When a robot vacuum cleaner's bin is pulled out and carried to the waste, dust must not fall back through its inlet. This piece closes the inlet from inside whenever the blower is off.

- Inlet: a window 62 mm wide and 13 mm high in an upright, nearly flat plastic wall.
- The wall goes on 6.3 mm above the window and 10 mm below it, and well past both sides.
- Suction of 1.8 kPa must open it wide, without a motor or a linkage.
- It sees dry dust, grit and hair, and opens at every start for years.
- 50,000 a year.

A hinged door would need a pin that hair can jam. A sheet of rubber that hangs by its upper edge bends instead. EPDM stays supple for years, and at 0.5 mm it gives way easily: closed, it feels 1.8 kPa on 806 mm², or 1.5 N, against a weight of less than 0.01 N.

It is 66 x 20 mm. That laps the window by 2 mm at each side and 1.5 mm below, enough to seal against falling dust without dragging on the floor of the bin. Above the window it laps 5.5 mm. The top 4.5 mm of that is glued, and the rest is free to bend.

With no holes, ribs or curves, it is cut from sheet on a steel-rule die, and it can be fitted either way round.

The model, in OpenSCAD:

```openscad
// Flap.

$fn = 96;

THROAT_HALF = 32;
THROAT_LOW = 28;
THROAT_TOP = 41;

FLAP = [2 * THROAT_HALF + 2, THROAT_TOP - THROAT_LOW + 7, 0.5];

module flat_piece(length, width, thickness) {
    linear_extrude(thickness)
        square([length, width], center = true);
}

flat_piece(FLAP[0], FLAP[1], FLAP[2]);
```
